This is the bumper that meets the ground first when a sensor robot lands on a strut end, with up to 1.1 kN. It sits on a metal spool; heights count outward from the top of the spool's 20 mm lower flange. A 7.5 mm hub wound with cords reaches to 6.3 mm, an 18 mm flange follows to 7.8 mm, and a 7 mm neck ends at 10 mm. On the neck lies a bolt head, 11.8 mm across and 2.75 mm high, which holds the bumper and must never touch the ground. Doubled 1.2 mm cords leave over the lower flange's rim at 0°, ±68° and ±147°, sloping back along the strut; the pair at 0° is 3.5 mm wide overall. 2,400 a year, for outdoor use on rubble.

With 2,400 a year and a need for something soft and tough, a moulded TPU dome suits, 37 mm wide and 17 mm high. It parts at its widest line, so a plain two-plate mould will do.

A funnel sinks the bolt head; its top lies about 4 mm below the crown. That alone is not enough on rubble: the funnel is still about 14 mm wide at the head's top, so a stone's corner could reach in and strike it. A plug of the same TPU, 4 mm thick and just under 14 mm wide at its foot, is therefore glued into the funnel over the tightened head, and ends 0.25 mm below the crown. It is moulded beside the dome. Its side follows the funnel, less 0.1 mm for the glue, until the plug is 16 mm wide; the top 1.8 mm stand straight, clear of the funnel. The model shows the two as glued, in one solid; the dome's mould is cut from the model without the plug, or the bolt could not go in. To undo the bolt, one cuts the plug out and glues in a new one. The funnel's floor is 2.5 mm thick over a 2.2 mm neck, so the head squeezes it by 0.3 mm and then stops on metal.

A solid dome would sink as it cools. It is cored from below, leaving about 2.8 mm of skirt at the waist and 3.4 mm under the crown. Five ribs, up to 1.2 mm thick, stand between the cord slits and tie the skirt to the sleeve round the spool.

Each cord pair has a way 5 mm wide near the spool. The skirt is slit, 3.8 mm wide at 0° and 1.6 mm elsewhere. Every face of the hollow has 1° of draft or so.

The part in CadQuery (millimetres):

```python
"""Cap, with the plug that covers its bolt."""

import math
import cadquery as cq

ROD_L = 470
GAP = 97  # from the robot's centre to each strut's axis
FLANGE_T = 1.6
WASHER_T = 1.8
HUB_H = 6.3
SEAT_D, SEAT_T = 18, 1.5  # a second flange shuts the loops in, and is the cap's seat
NECK_D, NECK_H = 7, 2.2  # takes the bolt's force off the soft cap
CAP_D, CAP_H, CAP_WAIST, CAP_FOOT_R, CAP_CROWN_R = 37, 17, 4.5, 15, 11
FUNNEL_R = 6.3
BOLT_HEAD_H = 2.75
PLUG_D, PLUG_T = 16, 4  # glued in over the bolt's head; its side follows the funnel up to this width, then stands straight
CAP_SQUEEZE, CAP_PLAY = 0.3, 0.2  # the bolt's head presses the funnel's floor by this, and then seats on the neck
HOLLOW_R, HOLLOW_Z, CAP_RIB = (10.5, 12.3, 15.8), (8.2, 13.6), 1.2  # the cap is cored from below, with a rib between each two slits
SLIT_W, WIDE_SLIT_W, SLIT_H, CORD_WAY_W = 1.6, 3.8, 7.5, 5
CORD_D = 1.2
DRAFT = 1  # degrees, on the hollow, its ribs and the slits
NUT_H = 4.7
CAP_Z = FLANGE_T + NUT_H + WASHER_T
SEAT_Z = HUB_H + SEAT_T
HEAD_Z = SEAT_Z + NECK_H
CORD_Z = CAP_Z + CORD_D / 2
STEEP = math.degrees(math.atan2(GAP, GAP - ROD_L / 2 - CORD_Z))  # where the cords at ±147° leave the cap
SHALLOW = math.degrees(math.atan2(ROD_L / 2 + CORD_Z, GAP))  # and those at ±68°


def cap_body():
    """A dome with a rounded skirt, and a funnel that sinks the bolt's head."""
    r, floor = CAP_D / 2, HEAD_Z + CAP_SQUEEZE
    return (
        cq.Workplane("XZ")
        .moveTo(FUNNEL_R, floor)
        .lineTo(0, floor)
        .lineTo(0, 0)
        .lineTo(CAP_FOOT_R, 0)
        .spline([(r - 0.9, 1.5), (r, CAP_WAIST)], tangents=[(1, 0.1), (0.04, 1)], includeCurrent=True)
        .spline(
            [(r - 1.9, 10.3), (CAP_CROWN_R + 2.8, CAP_H - 1.8), (CAP_CROWN_R, CAP_H), (CAP_CROWN_R - 2.8, CAP_H - 1.8), (FUNNEL_R, floor)],
            tangents=[(-0.04, 1), (-0.2, -1)],
            includeCurrent=True,
        )
        .close()
        .revolve(360, (0, 0, 0), (0, 1, 0))
    )


def cap_ways():
    """What is open from below: the ribbed hollow, the spool's pocket and neck, and five slits with a way for each loop."""
    slits, lean = (-STEEP, -SHALLOW, 0, SHALLOW, STEEP), math.tan(math.radians(DRAFT))
    (inner, top, outer), (knee, height) = HOLLOW_R, HOLLOW_Z
    ways = (
        cq.Workplane("XZ")
        .polyline([(inner, 0), (outer, 0), (outer - lean * knee, knee), (top, height), (inner + lean * height, height)])
        .close()
        .revolve(360, (0, 0, 0), (0, 1, 0))
    )
    rib = (
        cq.Workplane("XY", origin=(SEAT_D / 2, 0, 0))
        .rect(CAP_D / 2, CAP_RIB - 2 * lean * height, centered=(False, True))
        .extrude(height, taper=-DRAFT)
    )
    for a, b in zip(slits, (*slits[1:], 360 - STEEP)):
        ways = ways.cut(rib.rotate((0, 0, 0), (0, 0, 1), (a + b) / 2))
    for angle in slits:
        for length, width in ((CAP_D / 2 + 1, SLIT_W if angle else WIDE_SLIT_W), (top, CORD_WAY_W)):
            slit = cq.Workplane("XY").rect(length, width, centered=(False, True)).extrude(SLIT_H, taper=DRAFT)
            ways = ways.union(slit.rotate((0, 0, 0), (0, 0, 1), angle))
    seat = cq.Solid.makeCone(SEAT_D / 2 + CAP_PLAY + lean * SEAT_Z, SEAT_D / 2 + CAP_PLAY, SEAT_Z)
    neck = cq.Solid.makeCone(NECK_D / 2 + CAP_PLAY, NECK_D / 2 + CAP_PLAY / 4, HEAD_Z + CAP_SQUEEZE)
    return ways.union(cq.Workplane(obj=seat)).union(cq.Workplane(obj=neck))


# The plug, as glued in once the bolt is tight; it runs into the funnel's wall. Leave it out for the dome's mould
plug = cq.Workplane("XY", origin=(0, 0, HEAD_Z + BOLT_HEAD_H)).circle(PLUG_D / 2).extrude(PLUG_T)

result = cap_body().cut(cap_ways()).union(plug)
```
